Three of these hang a pump's mounting plate under a level 17.5 mm tube on a spraying drone. The plate's top is flat, 1.9 mm thick, and lies 11.5 mm below the tube's axis; at each place it has two M3 clearance holes, 12.5 mm to either side of that axis. The tube has no holes here, so the grip alone must stop the plate from turning or sliding. The pump weighs 0.39 kg and sits 56 mm to one side, a turning moment of 0.21 N m on the three together, with vibration of up to 50 Hz on top. The yearly need is 900.

I let the bolts that hold the plate also close the clamp. The part is a block of 32 × 23 mm, laser-cut from 6.35 mm 6061-T6 plate, with a 17.6 mm hole for the tube and a 1.2 mm slit from that hole to one side.

Two 3.4 mm holes run from top to bottom. One bolt crosses the slit and draws the block onto the tube; the other goes through the solid side. With nuts on the bolts, no thread has to be cut.

Each clamp must hold 0.07 N m, which is 8 N of friction at the tube's surface. A modest 800 N in the bolt, with a friction of 0.15 on two faces, gives 240 N, so vibration has a wide margin to use up.

The 6.35 mm thickness leaves about 1.5 mm beside each bolt hole, so the holes are drilled in a jig.

The part in CadQuery (millimetres):

```python
"""Brace clamp. A slit block on the brace; its two bolts also hold the pump's plate."""

import cadquery as cq

INCH = 25.4  # metal tube is stocked in inch sizes
M3_CLEAR = 3.4
SLIT_W = 1.2
ROD_D = 11 / 16 * INCH
FITTING_PLAY = 0.1
SADDLE_T = 6.35
SADDLE_H = 11.5
SADDLE_HALF = 16
SADDLE_BOLT = 12.5


slit = cq.Workplane("XY").box(ROD_D, SLIT_W, SADDLE_T, centered=(False, True, True))

clamp = (
    cq.Workplane("XY")
    .box(2 * SADDLE_HALF, 2 * SADDLE_H, SADDLE_T)
    .edges("|Z")
    .fillet(1)
    .faces(">Z")
    .workplane(origin=(0, 0, 0))
    .hole(ROD_D + FITTING_PLAY)
    .cut(slit)
    .faces(">Y")
    .workplane(origin=(0, 0, 0))
    .pushPoints([(s * SADDLE_BOLT, 0) for s in (1, -1)])
    .hole(M3_CLEAR)
)

result = clamp
```
